- What it does: closes a drone's turret bay aft, and supports a tank, a tray and a turret lift. Heights from the skid's underside.
- Bonded into shells 376 mm wide inside, from 8 to 295 high.
- Tank end: 226 x 46 mm, corners 20, centred at 72.
- Tray rests at 120, ears 310 mm wide; 670 N aft at launch.
- Lift: two M5 at 60 off centre, 264 high, in 16 mm square blocks; 400 N aft together.
- Launch-pin blocks: M5 at 167 off centre, heights 58 and 98; 44 N m twist each side.
- Rails: 16 mm wide, 108 off centre, tops at 19.
- Side beams: 46 to 206 high, webs 178 off centre, 11 mm flanges inward, slots at 162 to 182.
- Cables pass above the tray.
- 12 a year.

I start from a ring, because cables need the space above the tray and the loads all arrive near the edge. It is laser-cut from 9 mm plywood, with a rim about 20 mm wide bonded to the shells.

The ring is then filled in where something bears on it. Below height 120 a sill surrounds the tank's end, with 24 mm of wood above the opening; its top edge carries the tray's ears in a long glue line. At the crown a tongue 152 mm wide reaches down to 252, so that the lift's two screws have wood all round.

The launch blocks' screws lie in the ends of the sill, with 8 mm of wood outboard of each hole. Their twist of 44 N m on a 40 mm spacing is 1.1 kN a screw, or 24 MPa on 5 x 9 mm of wood. That is the frame's hardest spot, so these screws get large washers that also grip by friction.

The part in OpenSCAD (millimetres):

```openscad
// Bay frame.

$fn = 96;

THRUST_Z = 140;  // thrust line, and the parting of fuselage and cowl
BOND = 0.15;  // glue line
SKID_T = 6;
BELLY = SKID_T + BOND;
// y, half width, bottom, top, fullness above and below; the frame stands between the middle two
FUSELAGE = [[920, 190, BELLY, 297, 4, 7], [1100, 190, BELLY, 297, 4, 7],
            [1340, 180, BELLY, 292, 3.8, 7], [1520, 156, 22, 286, 3.4, 5]];
SHELL = 1.85;  // wall of the two formed shells
LEAN = 0.055;  // and their draft
PLY = 9;
FRAME_Y = 1125;
RAIL_X = 108;
RAIL_W = 16;
RAIL_H = 10;
RAIL_Z = 9.05;
BEAM_X = 178;  // the web's inner face
BEAM_T = 1.5;  // its thickness and inner bend radius
BEAM_LIP = 11;  // the flanges' width
BEAM_Z = [46, 206];
TAB_Z = [162, 182];
TANK_W = 270;
TANK_Z = [27, 117];
TANK_END_CORNER = 20;
TANK_STEP = 22;
REAR_TRAY_Z = 120;
BRIDGE_Z = 272;
TIE_X = 60;
TIE_W = 16;
AFT_BLOCK_X = [156, BEAM_X];
AFT_BOLT_X = (AFT_BLOCK_X[0] + AFT_BLOCK_X[1]) / 2;
AFT_BOLTS_Z = [58, 98];
BOLT_R = 2.75;
CURVE_STEPS = 12;  // facets between two points of a curve

// From a to b with end slopes p and q, t running from 0 to 1.
function hermite(a, b, p, q, t) =
    (1 + 2 * t) * pow(1 - t, 2) * a + t * pow(1 - t, 2) * p
    + t * t * (3 - 2 * t) * b + t * t * (t - 1) * q;

// Slopes that give a cubic spline through p continuous curvature; the end slopes stay.
function smooth_slopes(p, m, rounds = 32) =
    rounds == 0 ? m :
    let (last = len(p) - 1)
    smooth_slopes(p, [for (i = [0 : last])
        i == 0 || i == last ? m[i]
        : (3 * (p[i + 1] - p[i - 1]) - m[i - 1] - m[i + 1]) / 4], rounds - 1);

function curve(p) =
    let (
        n = len(p) - 1,
        first = (-11 * p[0] + 18 * p[1] - 9 * p[2] + 2 * p[3]) / 6,
        last = (11 * p[n] - 18 * p[n - 1] + 9 * p[n - 2] - 2 * p[n - 3]) / 6,
        m = smooth_slopes(p, [for (i = [0 : n])
            i == 0 ? first : i == n ? last : (p[i + 1] - p[i - 1]) / 2])
    )
    [for (i = [0 : n - 1], j = [0 : CURVE_STEPS - 1])
        hermite(p[i], p[i + 1], m[i], m[i + 1], j / CURVE_STEPS), p[n]];

function rate(k) =
    (FUSELAGE[k + 1] - FUSELAGE[k]) / (FUSELAGE[k + 1][0] - FUSELAGE[k][0]);

function slope(k) =
    let (a = rate(k - 1), b = rate(k))
    [for (i = [0 : 5]) a[i] * b[i] > 0 ? 2 * a[i] * b[i] / (a[i] + b[i]) : 0];

// The row at y on curves that pass through the given rows without overshooting them.
function row_at(y) =
    let (a = FUSELAGE[1], b = FUSELAGE[2], h = b[0] - a[0])
    hermite(a, b, h * slope(1), h * slope(2), (y - a[0]) / h);

// Points at even steps from (w, 0) to (0, h) on a superellipse of fullness n, moved in by wall.
function quarter(w, h, n, wall, count = 14) =
    let (
        fine = [for (k = [0 : 239])
            let (t = 45 * (1 - cos(180 * k / 240)), z = h * pow(sin(t), 2 / n))
            [(w - LEAN * z) * pow(cos(t), 2 / n), z], [0, h]],
        end = len(fine) - 1,
        run = [for (i = 0, s = 0; i <= end;
                    s = s + (i < end ? norm(fine[i + 1] - fine[i]) : 0), i = i + 1) s]
    )
    [
        [w - wall, 0],
        for (k = [1 : count - 1])
            let (
                s = run[end] * k / count,
                i = len([for (r = run) if (r <= s) 1]) - 1,
                d = (fine[i + 1] - fine[i]) / (run[i + 1] - run[i])
            )
            fine[i] + d * (s - run[i]) + wall * [-d[1], d[0]],
        [0, h - wall]
    ];

// The upper (up = 1) or lower half of a row's outline, from +x to -x.
function arch(row, up, wall) =
    let (
        half = quarter(row[1], up > 0 ? row[3] - THRUST_Z : THRUST_Z - row[2],
                       up > 0 ? row[4] : row[5], wall),
        n = len(half)
    )
    curve([
        for (p = half) [p[0], THRUST_Z + up * p[1]],
        for (i = [n - 2 : -1 : 0]) [-half[i][0], THRUST_Z + up * half[i][1]]
    ]);

// The outline of a frame that fits the shells; they are narrowest at its rear face.
module frame_face(inset = 0) {
    row = row_at(FRAME_Y + PLY);
    upper = arch(row, 1, SHELL + BOND + inset);
    lower = arch(row, -1, SHELL + BOND + inset);
    polygon(concat(upper, [for (i = [len(lower) - 2 : -1 : 1]) lower[i]]));
}

// A rectangle from its two limits along each axis.
module patch(x, y) {
    translate([x[0], y[0]]) square([x[1] - x[0], y[1] - y[0]]);
}

module both_sides() {
    children();
    mirror([1, 0]) children();
}

module rail_notches() {
    both_sides()
        translate([RAIL_X, RAIL_Z + RAIL_H + BOND - 15])
            square([RAIL_W + 2 * BOND, 30], center = true);
}

// What a frame gives up to the side beams; its tabs stand in their webs.
module beam_room() {
    z0 = BEAM_Z[0] - BOND;
    z1 = BEAM_Z[1] + BOND;
    web = BEAM_X - BOND;
    lip = BEAM_X + BEAM_T - BEAM_LIP - BOND;
    deep = 2 * (BEAM_T + BOND);
    difference() {
        both_sides() {
            patch([web, 200], [z0, z1]);
            patch([lip, 200], [z0, z0 + deep]);
            patch([lip, 200], [z1 - deep, z1]);
        }
        patch([-BEAM_X - BEAM_T, BEAM_X + BEAM_T], TAB_Z);
    }
}

// The opening in a frame for a tank's stepped end.
module tank_seat() {
    w = TANK_W / 2 - TANK_STEP + 0.5;
    h = (TANK_Z[1] - TANK_Z[0]) / 2 - TANK_STEP + 0.5;
    translate([0, (TANK_Z[0] + TANK_Z[1]) / 2])
        offset(r = TANK_END_CORNER)
            square([2 * (w - TANK_END_CORNER), 2 * (h - TANK_END_CORNER)], center = true);
}

module window() {
    difference() {
        intersection() {
            frame_face(20);
            patch([-158, 158], [0, 300]);
        }
        patch([-TIE_X - TIE_W, TIE_X + TIE_W], [BRIDGE_Z - TIE_W - 4, 300]);
    }
}

module sill() {
    difference() {
        intersection() {
            frame_face(10);
            patch([-200, 200], [0, REAR_TRAY_Z]);
        }
        tank_seat();
    }
}

// Ring frame behind the turret bay; it carries the rear tank in its sill and the rear tray on it.
linear_extrude(height = PLY)
    difference() {
        union() {
            difference() {
                frame_face();
                window();
            }
            sill();
        }
        rail_notches();
        both_sides() {
            translate([TIE_X, BRIDGE_Z - TIE_W / 2]) circle(r = BOLT_R);
            for (z = AFT_BOLTS_Z)
                translate([AFT_BOLT_X, z]) circle(r = BOLT_R);
        }
        beam_room();
    }
```
